This is one of two outer shells that enclose and hold the working core of a pool cleaner. Datum: u up the body axis, v toward the handle side, parting plane at w = 0.

- Core: two 25 mm tubes at v = ±20.5, u = 128 to 502. Their lower sockets are 30 mm across, with a 33 mm rim from u = 144.7 to their end at 148; a manifold with 15 mm end radii joins them from u = 486.
- Below, a wedge-shaped head with 23° flanks comes to a 6.8 mm tip radius at u = 118. Above, a ball is centred at u = 557, half axes 47 along and 56.5 across.
- The other shell brings 3.5 × 13 mm screws at (481, 73), (303, 85), (467, 0), (385, 0), (197, 1), (90, −48), (167, −92), (252, −86) and (326, −54). It has a round 7.2 mm seat at the last and slots pointing to it at the others, 1.5 mm deep.
- A hand opening of at least 90 × 35 mm; room beside it for a foam float.
- Sun, chlorine, knocks; 30,000 a year.

The shell lies in full sun and takes the knocks, so it is moulded in ASA with a 2.5 mm wall. Its surface is a spine over the tubes with two loops blended into it. The upper loop is the handle, with an opening about 120 mm long, and its hollow takes the float. The outer walls lean 3° so that the large part leaves the mould.

Ribs hold the core without further fasteners. There are three saddles of 25.2 mm bore on the upper tube, at u = 245, 340 and 430, one on the lower sockets at 143.5 and one on the manifold at 491. They are 1.4 mm thick at the parting plane, but their draft brings them to 1.8 to 1.9 mm where they meet the outer wall. That is about three quarters of the wall, so sink marks may show outside. Before the mould is cut they should be thinned to 1.1 mm at the parting plane, which gives 1.5 to 1.6 mm at the wall. The ends are cut to follow head and ball.

Nine 7 mm bosses with 2.75 mm pilots take the screws. They stand 1.5 mm past the parting plane and enter the other shell's seats. Only one seat is round, so the two long mouldings may shrink unequally and still close.

The part in CadQuery (millimetres):

```python
"""Near shell."""

import math
import cadquery as cq

WALL = 2.5
DRAFT = 0.75
PLAY = 0.2
HEAD_W = 24  # half width
PIVOT_U, SEAT_ANGLE, PIVOT_R, PIVOT_PLAY = 118, 23, 4, 0.1
TUBE_D = 25
TUBE_V = 20.5
TUBE_FROM = 128
SOCKET_R = 15
MANIFOLD_FROM = 486
BALL_U = 557
BIG_SCREW = (3.5, 6.6, 2.9, 2.75, 4.2)
BOSS_D = 7
PILOT_H = 1.5
SHELL_SCREWS = [(481, 73, 24), (303, 85, 9.5), (467, 0, 23.5), (385, 0, 14.5), (197, 1, 22), (90, -48, 24.5), (167, -92, 20), (252, -86, 20), (326, -54, 14.5)]
RIB_T, TUBE_SADDLES, HEAD_SADDLE, MANIFOLD_SADDLE = 1.4, (245, 340, 430), 143.5, 491
MOUTH_ARC = [(530, -50), (516.5, 0), (533, 54)]  # the shells' edge round the ball
NOTCH_GAP, NOTCH_BEVEL = 0.2, 2.5
SPINE_ROWS = [
    (34, -30, -22, 24, 33, 27, 20, 20), (48, -43, -35, 30, 41, 27, 20, 19), (63, -59, -49, 32, 46, 27, 20, 16),
    (76, -71, -57, 33, 48, 27, 19, 13), (93, -67, -54, 34, 49, 27, 18, 12), (117, -60, -45, 35, 49, 27, 16, 12),
    (141, -51, -35, 35, 48, 27, 13, 13), (165, -38, -23, 35, 44, 26, 11, 18), (199, -19, -9, 36, 44, 24, 11, 19),
    (237, -3, 6, 36, 43, 23, 11, 19), (285, 3, 13, 35, 42, 23, 11, 19), (333, 3, 13, 35, 42, 23, 11, 19),
    (380, 0, 11, 35, 43, 23, 11, 19), (418, -5, 7, 34, 44, 24, 11, 19), (446, -13, 1, 33, 44, 25, 11, 19),
    (465, -26, -6, 31, 45, 26, 12, 18), (481, -37, -13, 30, 49, 27, 12, 17), (493, -47, -20, 30, 51, 28, 12, 16),
    (506, -46, -24, 30, 51, 28, 13, 16), (525, -46, -25, 30, 52, 28, 13, 16), (543, -47, -26, 30, 53, 28, 13, 16)]
SPINE = [(u, v0, u, v1, half, c0 - v0, e0, v1 - c1, e1) for u, v0, c0, c1, v1, half, e0, e1 in SPINE_ROWS]
HANDLE = [
    (370, 30, 366, 13, 12, 6, 7, 6, 7), (397, 30, 413, 13, 12, 6, 7, 6, 7), (417, 33, 455, 20, 14, 8, 8, 8, 8),
    (432, 41, 494, 27, 18, 13, 9, 13, 8), (437, 48, 509, 45, 21, 15, 10, 20, 8), (436, 53, 508, 55, 24, 17, 10, 25, 8),
    (435, 58, 510, 65, 26, 19, 11, 32, 8), (433, 63, 526, 72, 28, 21, 11, 49, 7), (431, 67, 538, 80, 29, 23, 11, 60, 7),
    (429, 70, 525, 89, 28, 23, 11, 51, 7), (424, 75, 494, 96, 25, 19, 10, 28, 8), (414, 81, 457, 102, 18, 11, 9, 15, 9),
    (401, 86, 419, 107, 13, 7, 8, 8, 8), (379, 90, 381, 108, 11, 6, 7, 6, 7), (353, 88, 345, 106, 11, 6, 7, 6, 7),
    (332, 83, 314, 101, 11, 6, 7, 7, 7), (322, 78, 296, 98, 12, 7, 7, 10, 7), (317, 72, 288, 94, 12, 7, 7, 14, 6),
    (314, 68, 293, 83, 12, 7, 7, 9, 7), (313, 62, 291, 70, 12, 7, 7, 8, 7), (318, 54, 282, 55, 12, 8, 7, 10, 7),
    (327, 47, 270, 44, 13, 9, 8, 12, 8), (338, 37, 262, 29, 14, 9, 8, 12, 8), (351, 31, 314, 17, 13, 7, 7, 7, 7)]
LOOP = [
    (329, -40, 351, -53, 17, 4, 12, 4, 12), (303, -52, 315, -73, 17, 4, 12, 4, 12), (280, -60, 292, -86, 17, 4, 12, 4, 12),
    (269, -64, 280, -92, 17, 4, 12, 4, 12), (258, -67, 267, -99, 23, 8, 15, 9, 13), (238, -70, 238, -111, 23, 9, 15, 12, 13),
    (216, -69, 203, -118, 23, 9, 15, 13, 13), (201, -66, 171, -118, 23, 9, 15, 14, 13), (192, -63, 153, -106, 23, 9, 15, 14, 13),
    (187, -59, 153, -84, 22, 9, 14, 10, 13), (183, -55, 149, -71, 21, 7, 13, 7, 12), (181, -50, 132, -59, 23, 8, 13, 10, 12),
    (181, -44, 106, -56, 25, 9, 13, 14, 12), (184, -36, 113, -18, 24, 9, 13, 9, 12), (195, -26, 160, 10, 22, 7, 12, 7, 12),
    (221, -16, 208, 21, 17, 4, 12, 4, 12), (258, -3, 254, 27, 17, 4, 12, 4, 12), (300, 0, 299, 28, 17, 4, 12, 4, 12),
    (329, -1, 351, 26, 17, 4, 12, 4, 12), (345, -4, 436, 22, 17, 4, 12, 4, 12), (353, -8, 480, 2, 17, 4, 12, 4, 12),
    (359, -12, 478, -28, 17, 4, 12, 4, 12), (359, -17, 449, -20, 17, 4, 12, 4, 12), (355, -22, 425, -23, 17, 4, 12, 4, 12),
    (347, -30, 393, -34, 17, 4, 12, 4, 12)]
SKIN_DRAFT, CREASE, LOOP_BLEND, BELOW = 3, 4, 5, 3  # the lofts begin a little below the parting


def slope(length, angle=DRAFT):
    return length * math.tan(math.radians(angle))


def polar(radius, angle):
    return radius * math.cos(math.radians(angle)), radius * math.sin(math.radians(angle))


def peg(diameter, z0, z1, at=(0, 0), draft=DRAFT):
    """A round boss or hole of that diameter at z0, which widens by the draft toward z1."""
    return cq.Solid.makeCone(diameter / 2, diameter / 2 + slope(z1 - z0, draft), z1 - z0, cq.Vector(*at, z0))


def along_u(diameter, u0, u1, v):
    return cq.Workplane("YZ", origin=(u0, v, 0)).circle(diameter / 2).extrude(u1 - u0)


def twin(radius, u):
    """The oblong round both tubes, across the body at u."""
    return cq.Workplane("YZ", origin=(u, 0, 0)).slot2D(2 * TUBE_V + 2 * radius, 2 * radius)


def wedge(radius, angle, length, tip=PIVOT_U, z=0.0):
    """A V that opens down the body, with a round tip about u = tip."""
    x, y = polar(radius, 90 - angle)
    far = slope(length, angle) + radius / math.cos(math.radians(angle))
    return (
        cq.Workplane(origin=(0, 0, z))
        .moveTo(tip + x, -y)
        .threePointArc((tip + radius, 0), (tip + x, y))
        .lineTo(tip - length, far)
        .lineTo(tip - length, -far)
        .close()
        .val()
    )


def half_section(row, crease, ways=None):
    """The corners of one row's section, from one rail over the top to the other. With ways, its edges stand square to the rails and its top is flat."""
    ua, va, ub, vb, half, shoulder_a, wall_a, shoulder_b, wall_b = row
    a, b = cq.Vector(ua, va, 0), cq.Vector(ub, vb, 0)
    inward = ways or ((b - a).normalized(), (a - b).normalized())
    sides = [[rail + way * slope(w, SKIN_DRAFT) + cq.Vector(0, 0, w) for w in (-BELOW, 0.4 * wall, wall)] + [rail + way * shoulder + cq.Vector(0, 0, half)]
             for rail, way, shoulder, wall in ((a, inward[0], shoulder_a, wall_a), (b, inward[1], shoulder_b, wall_b))]
    top = (sides[0][-1] + sides[1][-1]) * 0.5
    beside = lambda p, q, most: p + (q - p) * min(crease / (q - p).Length, most)
    if ways:
        top = top + (ways[0] + ways[1]) * ((b - a).Length / 8)
        sides = [[*s, s[3] + way * crease] for s, way in zip(sides, ways)]
    elif crease:
        sides = [[*s[:3], beside(s[3], s[2], 1 / 3), s[3], beside(s[3], top, 1 / 2)] for s in sides]
    else:
        top = top + cq.Vector(0, 0, half / 25)
    return [*sides[0], top, *sides[1][::-1]]


def faired(corners, closed, steps):
    """Points of the cubic spline that has these corners as its control polygon."""
    p = [corners[-1], *corners, *corners[:2]] if closed else [corners[0] * 2 - corners[1], *corners, corners[-1] * 2 - corners[-2]]
    points = [(a * (1 - t) ** 3 + b * (3 * t**3 - 6 * t * t + 4) + c * (1 + 3 * t + 3 * t * t - 3 * t**3) + d * t**3) * (1 / 6)
              for a, b, c, d in zip(p, p[1:], p[2:], p[3:]) for t in (k / steps for k in range(steps))]
    return points if closed else [*points, corners[-1]]


def sections(rows, closed, crease, wall):
    """Sections of the surface through the rows, or a wall's thickness under it."""
    def off_rail(k, i):
        before, after = rows[k - 1], rows[(k + 1) % len(rows)]
        return cq.Vector(before[i + 1] - after[i + 1], after[i] - before[i], 0).normalized()

    across = [faired(half_section(row, crease, (off_rail(k, 0), off_rail(k, 2) * -1) if closed and crease else None), False, 2) for k, row in enumerate(rows)]
    lines = [faired(line, closed, 3 if closed else 2) for line in zip(*across)]
    m, n = len(lines), len(lines[0])

    def normal(j, i):
        ahead = lines[j][(i + 1) % n] - lines[j][i - 1] if closed else lines[j][min(i + 1, n - 1)] - lines[j][max(i - 1, 0)]
        return ahead.cross(lines[min(j + 1, m - 1)][i] - lines[max(j - 1, 0)][i]).normalized()

    inward = -math.copysign(wall, normal(m // 2, n // 2).z)
    return [[lines[j][i] + normal(j, i) * inward for j in range(m)] for i in range(n)]


def arch(points):
    return cq.Wire.assembleEdges([
        cq.Edge.makeSpline(points, parameters=list(range(len(points)))),
        cq.Edge.makeLine(points[-1], points[0]),
    ])


def upper_half(solid):
    above = cq.Workplane().box(1400, 600, 200, centered=(True, True, False))
    return cq.Workplane(obj=solid).intersect(above, clean=False)


def loop_body(rows, crease, wall=0.0):
    """Half a loop round a window."""
    arches = [arch(points) for points in sections(rows, True, crease, wall)]
    return upper_half(cq.Solid.makeLoft([*arches, arches[0]]))


def spine_body(wall=0.0):
    """Half the spine. Its room runs past both ends."""
    rows = sections(SPINE, False, CREASE, wall)
    for k, past in ((0, -wall), (-1, wall)):
        rows[k] = [cq.Vector(SPINE[k][0] + past, p.y, p.z) for p in rows[k]]
    return upper_half(cq.Solid.makeLoft([arch(points) for points in rows]))


def is_root(edge):
    start, end = edge.startPoint(), edge.endPoint()
    return edge.positionAt(0.5).z > 1 and start.z < 0.1 and end.z < 0.1 and abs(start.x - end.x) > 50


def skin(wall=0.0):
    """The far half of the body, or with a wall the room in it. Both loops are blended into the spine."""
    body = spine_body(wall).union(loop_body(LOOP, CREASE, wall)).union(loop_body(HANDLE, 0, wall))
    return body if wall else body.edges().filter(is_root).fillet(LOOP_BLEND)


def ball_notch():
    start, middle, end = MOUTH_ARC
    return (
        cq.Workplane(origin=(0, 0, -1))
        .moveTo(*end)
        .threePointArc(middle, start)
        .lineTo(BALL_U, start[1])
        .lineTo(BALL_U, end[1])
        .close()
        .extrude(40, taper=-DRAFT)
    )


def head_notch():
    radius = PIVOT_R + PIVOT_PLAY + WALL + 0.2 + NOTCH_GAP
    levels = ((-1, 0), (HEAD_W + 1, 0.4), (HEAD_W + 1 + 2 * NOTCH_BEVEL, 2 * NOTCH_BEVEL + 0.4))
    return cq.Solid.makeLoft([wedge(radius + more, SEAT_ANGLE, PIVOT_U, z=w) for w, more in levels], True)


def tube_way():
    return along_u(TUBE_D + 0.8, TUBE_FROM + 30, MANIFOLD_FROM - 1, -TUBE_V)


def rib(u, v, length):
    """A rib across the body, which widens toward the skin and keeps sharp corners."""
    more = 2 * slope(32, 0.55)
    return (
        cq.Workplane(origin=(u, v, -1))
        .rect(RIB_T, length)
        .workplane(offset=32)
        .rect(RIB_T + more, length + more)
        .loft(ruled=True)
    )


def shell_ribs():
    """Saddles for head, tubes and manifold"""
    ribs = rib(HEAD_SADDLE, 0, 120)
    for saddle in TUBE_SADDLES:
        ribs = ribs.union(rib(saddle, TUBE_V + 4, TUBE_D + 14))
    for side in (1, -1):
        ribs = ribs.union(rib(MANIFOLD_SADDLE, side * (TUBE_V + 15.5), 33))
    ribs = ribs.cut(along_u(TUBE_D + PLAY, TUBE_SADDLES[0] - 5, TUBE_SADDLES[-1] + 5, TUBE_V))
    for side in (1, -1):
        ribs = ribs.cut(along_u(2 * SOCKET_R + PLAY, HEAD_SADDLE - 5, HEAD_SADDLE + 5, side * TUBE_V))
    return ribs.cut(twin(SOCKET_R + PLAY / 2, MANIFOLD_SADDLE).extrude(5, both=True))


def shell_room():
    """The room in the shell, between its ribs and its bosses."""
    bosses = cq.Compound.makeCompound([peg(BOSS_D, -1, 40, (u, v)) for u, v, _ in SHELL_SCREWS])
    return skin(WALL).cut(shell_ribs()).cut(bosses)


def shell_pilots():
    """The near bosses stand past the parting and enter seats under the far wells."""
    return (
        cq.Workplane(origin=(0, 0, -PILOT_H))
        .pushPoints([(u, v) for u, v, _ in SHELL_SCREWS])
        .circle(BOSS_D / 2 - 0.05)
        .extrude(PILOT_H)
    )


def shell_pilot_holes():
    return cq.Compound.makeCompound([peg(BIG_SCREW[3], -PILOT_H, depth, (u, v), -0.5) for u, v, depth in SHELL_SCREWS])


def make_near_shell():
    return (
        skin()
        .cut(shell_room())
        .cut(ball_notch())
        .cut(head_notch())
        .cut(tube_way())
        .union(shell_pilots())
        .cut(shell_pilot_holes())
        .mirror("XY")
    )


result = make_near_shell()
```
